This frame joins wheels, magnets and a 1.3 kg nest into a carriage that hooks round a motor slab's outer edge; in mm, r runs outward from the track's centre line, z up from the table, y along. The slab ends at r 172, z 36 to 54; magnet plates, 30 x 67, centred at r 153.5, seat at z 29.5 and 60.5, each pulled slabward by 200 N, with M2 threads at r 141.5 and 165.5, y ±9 and ±31. Wheel studs (6 mm spigot, M4 thread) seat at z 23.5, r 131.5, y ±17.22 and r 168.5, y ±19; a 32 x 5 felt at r 150 floats 1.2 outward; a scale plate hangs at z 62.5, with holes at r 103.5 and 115, y ±29. Nests use M3 screws entering 5 mm and 3 mm dowels at r 127.5 and 184.5, y 0; 800 yearly.

Everything hangs on a C open towards the centre line, so I mill it from a 6061 block in three set-ups, then tumble and anodise it. It is 68 mm long, just over the magnet plates.

Both jaws are 6 mm thick and the back is 13 mm. The wheel screws' openings leave 42 mm of the upper jaw's width near the back; at that width the 200 N pull, 21.5 mm from the back, bends it by about 200 x 21.5³/(3 x 69,000 x 756) = 0.013 mm. The throat, at r = 175 mm, has 3 mm corners.

The wheel screws go in from above, inside the C. Four 13 mm holes in the upper jaw let screws and key through. Below, 6 mm seats locate the spigots.

The tool face, at z = 66.5 mm, has twelve M3 threads; those in the jaw go right through it. Both dowel holes are blind, 4 mm deep. A thin tongue, 0.8 mm below the tool face, reaches in to r = 100.5 mm for the scale. The felt's slot is longer outward by its float.

The model, in CadQuery:

```python
"""Carriage body."""

import math
import cadquery as cq

LEAD_IN = 0.4
METRIC = {2: (0.4, 2.4, 3.8, 2, 4.48), 2.5: (0.45, 2.9, 4.5, 2.5, 5.6), 3: (0.5, 3.4, 5.5, 3, 6.72),
          4: (0.7, 4.5, 7, 4, 8.96), 5: (0.8, 5.5, 8.5, 5, 11.2)}
RUN_OUT, REAM_RUN_OUT = 3, 0.6  # pitches drilled beyond a blind thread, millimetres beyond a reamer
R_RAIL = 150
RAIL_WIDTH = 20
Z_UNDER = 36
Z_TOP = 54
CARRIAGE_LENGTH, R_TONGUE, R_JAW, R_THROAT, R_BACK = 68, 100.5, 124.5, 175, 188
Z_CARRIAGE, Z_TOOL_FACE, TONGUE_STEP, Z_TONGUE = 23.5, 66.5, 0.8, 62.5
THROAT_RADIUS, CARRIAGE_EDGE = 3, 0.5
AIR_GAP = 1
MAGNET_T = 3
YOKE_T = 2.5
JAW_CLEAR = AIR_GAP + MAGNET_T + YOKE_T
Z_LOWER_JAW, Z_UPPER_JAW = Z_UNDER - JAW_CLEAR, Z_TOP + JAW_CLEAR
R_YOKE_SCREWS, S_YOKE_SCREWS, YOKE_BORE_D, YOKE_BORE_DEPTH = (141.5, 165.5), (9, 31), 4.4, 3.5  # counterbores to DIN 974
ACCESS_D = 13
TOOL_HOLES = [(r, 0) for r in (138.5, 150, 161.5, 172.5)] + [(r, s) for r in (150, 184.5) for s in (-29, -19.5, 19.5, 29)]
TOOL_DOWELS, TOOL_DOWEL_D = [(127.5, 0), (184.5, 0)], 3
TOOL_DEPTH, TOOL_DOWEL_DEPTH = 8, 4
R_SCALE_SCREWS, SCALE_SCREW_PITCH, SCALE_SCREW_ROWS = (103.5, 115), 14.5, 5
WIPER_T = 5
WIPER_WIDTH = 32
WIPER_FLOAT, WIPER_PLAY, WIPER_SLOT_DEPTH = 1.2, 0.1, 3  # the felt slides in its slot, and stays centred on the rail in the curves
ROLLER_ROOT_D = 17
SPIGOT_D = 6
SPIGOT_SEAT = 3
ECCENTRIC = 0.5
ROLLER_SPAN = (RAIL_WIDTH + ROLLER_ROOT_D) / 2
R_OUTER_ROLLER, R_INNER_ROLLER, S_OUTER_STUD = R_RAIL + ROLLER_SPAN, R_RAIL - ROLLER_SPAN, 19
S_OUTER_ROLLER = S_OUTER_STUD + ECCENTRIC
DRAW_IN = R_OUTER_ROLLER - math.sqrt(R_OUTER_ROLLER**2 - S_OUTER_ROLLER**2)
S_INNER_ROLLER = round(math.sqrt(R_INNER_ROLLER**2 - (R_INNER_ROLLER - DRAW_IN)**2), 2)
STUDS = [(r, side * s) for r, s in ((R_INNER_ROLLER, S_INNER_ROLLER), (R_OUTER_ROLLER, S_OUTER_STUD)) for side in (-1, 1)]
YOKE_HOLES = [(r, side * s) for side in (-1, 1) for r in R_YOKE_SCREWS for s in S_YOKE_SCREWS]
YOKE_SUNK = [(r, s) for r, s in YOKE_HOLES if s < 0]
YOKE_CAPPED = [(r, s) for r, s in YOKE_HOLES if s > 0]
YOKE_CORNERS = [(r, s) for r, s in YOKE_HOLES if abs(s) == max(S_YOKE_SCREWS)]
SCALE_HOLES = [(r, (k - (SCALE_SCREW_ROWS - 1) / 2) * SCALE_SCREW_PITCH) for r in R_SCALE_SCREWS for k in range(SCALE_SCREW_ROWS)]


def level(z):
    return cq.Workplane("XY", origin=(0, 0, z))


def underside(z):
    return cq.Workplane(cq.Plane(origin=(0, 0, z), xDir=(1, 0, 0), normal=(0, 0, -1)))


def blind_thread(part, points, size, depth):
    pitch = METRIC[size][0]
    return (
        part.pushPoints(points).hole(size, depth)
        .pushPoints(points).hole(size - pitch, depth + RUN_OUT * pitch)
    )


def blind_reamed(part, points, diameter, depth):
    return part.pushPoints(points).cskHole(diameter, diameter + 2 * LEAD_IN, 90, depth + REAM_RUN_OUT)


def countersunk(part, points, size, depth):
    return part.pushPoints(points).cskHole(METRIC[size][1], METRIC[size][4], 90, depth)


z_step = Z_TOOL_FACE - TONGUE_STEP
body = (
    cq.Workplane("XZ", origin=(0, CARRIAGE_LENGTH / 2, 0))
    .polyline([(R_JAW, Z_CARRIAGE), (R_BACK, Z_CARRIAGE), (R_BACK, Z_TOOL_FACE), (R_JAW, Z_TOOL_FACE), (R_JAW, z_step),
               (R_TONGUE, z_step), (R_TONGUE, Z_TONGUE), (R_JAW, Z_TONGUE), (R_JAW, Z_UPPER_JAW), (R_THROAT, Z_UPPER_JAW),
               (R_THROAT, Z_LOWER_JAW), (R_JAW, Z_LOWER_JAW)])
    .close()
    .extrude(CARRIAGE_LENGTH)
)
body = (
    body.edges("|Y")
    .edges(cq.selectors.BoxSelector((R_THROAT - 1, -1, Z_LOWER_JAW - 1), (R_THROAT + 1, 1, Z_UPPER_JAW + 1)))
    .fillet(THROAT_RADIUS)
)
body = body.faces(">Z").edges("not <X").chamfer(CARRIAGE_EDGE)

jaw = Z_TOOL_FACE - Z_UPPER_JAW
body = body.copyWorkplane(level(Z_TOOL_FACE)).pushPoints(STUDS).hole(ACCESS_D, jaw + THROAT_RADIUS)
body = blind_thread(body, TOOL_HOLES, 3, TOOL_DEPTH)
body = blind_reamed(body, TOOL_DOWELS, TOOL_DOWEL_D, TOOL_DOWEL_DEPTH)
body = countersunk(body, YOKE_SUNK, 2, jaw)
body = body.pushPoints(YOKE_CAPPED).cboreHole(METRIC[2][1], YOKE_BORE_D, YOKE_BORE_DEPTH, jaw)
body = body.pushPoints(SCALE_HOLES).hole(2, jaw)

body = body.copyWorkplane(underside(Z_CARRIAGE)).pushPoints(STUDS).hole(METRIC[4][1], jaw + THROAT_RADIUS)
body = blind_reamed(body, STUDS, SPIGOT_D, SPIGOT_SEAT)
body = countersunk(body, YOKE_CORNERS, 2, jaw)

wiper_slot = (
    level(Z_CARRIAGE)
    .center(R_RAIL + WIPER_FLOAT / 2, 0)
    .slot2D(WIPER_WIDTH + WIPER_FLOAT + WIPER_T + WIPER_PLAY, WIPER_T + WIPER_PLAY)
    .extrude(WIPER_SLOT_DEPTH)
)

result = body.cut(wiper_slot)
```
